This wall closes the right of a tracked carrier's welded hull and covers the track. 100 a year, outdoors in mud. In mm: x outboard from the centreline, y aft, z above ground.

- Outer face x 300. Floor's edge (y, z): (-830, 415), (-735, 222), (-630, 175), (720, 175), (765, 220).
- Gearmotor, 125 diameter, passes at (-555, 246.5). Its M10 screws: (-632, 281), (-628, 205), (-488, 295), (-483, 205). Track pull: 2.2 kN at x 410.
- Tubes 60 x 40 pass at (-362, 205) and (290, 265). M10 screws at x 390 and 430, 43 either side of each, are tightened from above; 22 mm snap-in plugs then shut the way to them.
- Track: x 320 to 500, top 374.
- Rack tubes, 40 wide, lie across at z 458, y -190 and 440.
- Covers: M6 at x 450, z 469, y -255, -135, 375, 520, 650. In front their inner face runs from (x, y) (300, -830) to (450, -705); behind they end at y 686.
- Bumper: M6 at (-785, 388), (-680, 388), (-755, 320).
- Shelf, battery clamp: M6 from above, x 328, y -610, -280, 60.
- Door: M6, 230 x 130, about (625, 335).

One sheet can be wall, track cover and cover flange, so no seam lies above the track where mud collects. Its flat ends at the covers' screws, x 450, so the track's outer 50 mm runs uncovered. To cover that too, a 2 mm steel angle that reaches out to x 500 must be added along the outside of the covers, held under the heads of their screws; the model still lacks it. I laser cut it from 3 mm S235 and fold it twice: outward at z 455, then up at x 450 into a 24 mm lip for the covers' clinch nuts. It is welded into the hull and powder coated with it.

The lower edge follows the floor plate. The motor's hole is 128, which leaves 1.5 mm all round. The slots for the cross tubes are 61 x 41 with 4 mm corners: EN 10219 lets such tubes measure 60.6 x 40.5, and slots of 60.2 x 40.2 would keep those out. The slots' upper edges rest on the tubes; a 60 x 40 tube leaves 0.5 mm at either side and 1 mm below, which is still close enough to weld. Above the tubes, eight 22 mm holes let washers, screws and key down to the M10 seats.

The rack's tubes dam the water on the flat, so a 12 mm drain lies on either side of each. The door's opening is 200 x 120, inside its screws. The wall alone is thin for the drive's overhung pull; it gives the flat face to which stiffeners are welded.

CAD program (CadQuery, mm):

```python
"""Right hull side: the left one, mirrored. Here +x points to the carrier's left, so outboard is -x; y and z are as in the brief."""

import cadquery as cq
from math import cos, radians, sin

CLEAR = {4: 4.5, 5: 5.5, 6: 7, 10: 11, 12: 13.5}  # clearance holes
CLINCH = {5: (6.4, 8.7, 2), 6: (8.7, 11, 4)}  # self-clinching nuts: hole, body, height
PLATE = 3
HULL_X, BELLY_Z, FENDER_Z, FENDER_X, FENDER_LIP_Z = 300, 175, 455, 450, 479
NOSE_Y, STERN_Y = -830, 765
GLACIS_TOP, GLACIS_FOOT = (NOSE_Y, 415), (-735, 222)
KEEL = [GLACIS_TOP, GLACIS_FOOT, (-630, BELLY_Z), (720, BELLY_Z), (STERN_Y, 220)]  # the floor's edge, from nose to stern
FENDER_FRONT = [(335, -790), (435, -695)]
FENDER_END_Y = 682
CROSS = (60, 40)
CROSS_SLOT = (61, 41, 4)  # width, height and corners; a tube may measure 60.6 x 40.5
CROSS_YS = (-362, 290)
FENDER_ACCESS_D, DRAIN_D, FENDER_DRAIN = 22, 12, (345, 36)  # over the M10 screws beside the cross tubes; either side of a rack tube
POST_YS = (-190, 440)
DOOR_SIZE, DOOR_AT, DOOR_SCREWS = (260, 180), (625, 335), (230, 130)
LIP_SCREW_Z = 469
LIP_SCREW_YS = {"front": (-255,), "mid": (-135, 375), "rear": (520, 650)}
CHEEK_SCREWS = [(-785, 388), (-680, 388), (-755, 320)]
TRACK_X = 410
SPROCKET_AT = (-680, 240)
BEAM_H = 90
BEAM_Z = 120
BEAM_TOP = BEAM_Z + BEAM_H / 2
SADDLE, FOOT_T, SADDLE_SCREWS = (66, 112, 12), 8, (40, 86)
GUIDE = 60
GUIDE_TOP = BEAM_TOP + GUIDE
SADDLE_ZS = (BEAM_TOP, GUIDE_TOP)  # undersides of the 12 mm plates that carry the cross tubes, front and rear
FOOT_ZS = [z + SADDLE[2] for z in SADDLE_ZS]
CROSS_ZS = [z + FOOT_T + CROSS[1] / 2 for z in FOOT_ZS]
MODULE = 2.5
WHEEL_TEETH = 60
PINION_TEETH = 40
CENTRES = MODULE * (WHEEL_TEETH + PINION_TEETH) / 2
DRIVE_TILT = 3
MOUNTS = [(u, way * v) for u, v in ((50, 38), (195, 45)) for way in (1, -1)]
MOTOR_HOLE_D = 128
BATTERY_Y = 60
CLAMP_SCREW_X = 328
SHELF_YS = (-640, -250)
SHELF_SCREWS = (656, 330)
SHELF_Y = sum(SHELF_YS) / 2


def polar(r, angle, centre=(0, 0)):
    return centre[0] + r * cos(radians(angle)), centre[1] + r * sin(radians(angle))


def grid(size, centre=(0, 0)):
    """The corners of a rectangular hole pattern."""
    return [(centre[0] + i * size[0] / 2, centre[1] + j * size[1] / 2) for i in (1, -1) for j in (1, -1)]


def holes(plane, points, d):
    """Round holes through a plate, from plane along its normal."""
    return plane.pushPoints(points).circle(d / 2).extrude(PLATE)


def across(x):
    """The plane at x, sketched in y and z, with its normal toward +x."""
    return cq.Workplane("YZ", origin=(x, 0, 0))


def athwart(y):
    """The plane at y, sketched in x and z, with its normal toward -y."""
    return cq.Workplane("XZ", origin=(0, y, 0))


def level(z):
    return cq.Workplane("XY", origin=(0, 0, z))


def on_drive(u, v):
    """y and z of a point of the final drive."""
    return polar(v, DRIVE_TILT + 90, polar(u, DRIVE_TILT, SPROCKET_AT))


LIP_SCREWS = [(y, LIP_SCREW_Z) for ys in LIP_SCREW_YS.values() for y in ys]
SHELF_SCREW_POINTS = grid(SHELF_SCREWS, (0, SHELF_Y))
FENDER_ACCESS = [p for y in CROSS_YS for p in grid(SADDLE_SCREWS, (TRACK_X, y))]


def make_left_hull_side():
    """Side wall, fender floor and the lip that the covers screw to."""
    wall_x, notch_z = HULL_X - PLATE, FENDER_Z - 4 * PLATE

    # The inner bend radius is the sheet's thickness.
    part = (
        athwart(NOSE_Y)
        .moveTo(HULL_X, BELLY_Z)
        .lineTo(HULL_X, FENDER_Z - PLATE)
        .tangentArcPoint((PLATE, PLATE))
        .lineTo(FENDER_X - 2 * PLATE, FENDER_Z)
        .tangentArcPoint((2 * PLATE, 2 * PLATE))
        .lineTo(FENDER_X, FENDER_LIP_Z)
        .lineTo(FENDER_X - PLATE, FENDER_LIP_Z)
        .lineTo(FENDER_X - PLATE, FENDER_Z + 2 * PLATE)
        .tangentArcPoint((-PLATE, -PLATE))
        .lineTo(HULL_X + PLATE, FENDER_Z + PLATE)
        .tangentArcPoint((-2 * PLATE, -2 * PLATE))
        .lineTo(wall_x, BELLY_Z)
        .close()
        .extrude(NOSE_Y - STERN_Y)
    )

    for corner in ([*KEEL[:3], (NOSE_Y, BELLY_Z)], [*KEEL[3:], (STERN_Y, BELLY_Z)]):
        part = part.cut(across(wall_x).polyline(corner).close().extrude(PLATE))

    (x0, y0), (x1, y1) = FENDER_FRONT
    front = [(0, NOSE_Y), (0, y0), (x0, y0), (x1, y1), (FENDER_X, y1), (FENDER_X, NOSE_Y)]
    rear = [(x0, FENDER_END_Y), (FENDER_X, FENDER_END_Y), (FENDER_X, STERN_Y), (x0, STERN_Y)]
    for notch in (front, rear):
        part = part.cut(level(notch_z).polyline(notch).close().extrude(FENDER_LIP_Z - notch_z))

    width, height, corner_r = CROSS_SLOT
    for y, z in zip(CROSS_YS, CROSS_ZS):
        slot_at = (y, z - (height - CROSS[1]) / 2)  # the hull rests on the cross members
        slot = cq.Sketch().push([slot_at]).rect(width, height).reset().vertices().fillet(corner_r)
        part = part.cut(across(wall_x).placeSketch(slot).extrude(PLATE))
    door = cq.Sketch().push([DOOR_AT]).rect(DOOR_SIZE[0] - 60, DOOR_SIZE[1] - 60).reset().vertices().fillet(15)
    part = part.cut(across(wall_x).placeSketch(door).extrude(PLATE))

    drains = [(FENDER_DRAIN[0], y + way * FENDER_DRAIN[1]) for y in POST_YS for way in (1, -1)]
    return (
        part.cut(holes(across(wall_x), [on_drive(CENTRES, 0)], MOTOR_HOLE_D))
        .cut(holes(across(wall_x), [on_drive(*p) for p in MOUNTS], CLEAR[10]))
        .cut(holes(across(wall_x), CHEEK_SCREWS, CLEAR[6]))
        .cut(holes(across(wall_x), grid(DOOR_SCREWS, DOOR_AT), CLINCH[6][0]))
        .cut(holes(level(FENDER_Z), [*SHELF_SCREW_POINTS[:2], (CLAMP_SCREW_X, BATTERY_Y)], CLINCH[6][0]))
        .cut(holes(across(FENDER_X - PLATE), LIP_SCREWS, CLINCH[6][0]))
        .cut(holes(level(FENDER_Z), FENDER_ACCESS, FENDER_ACCESS_D))
        .cut(holes(level(FENDER_Z), drains, DRAIN_D))
    )


result = make_left_hull_side().mirror("YZ")
```
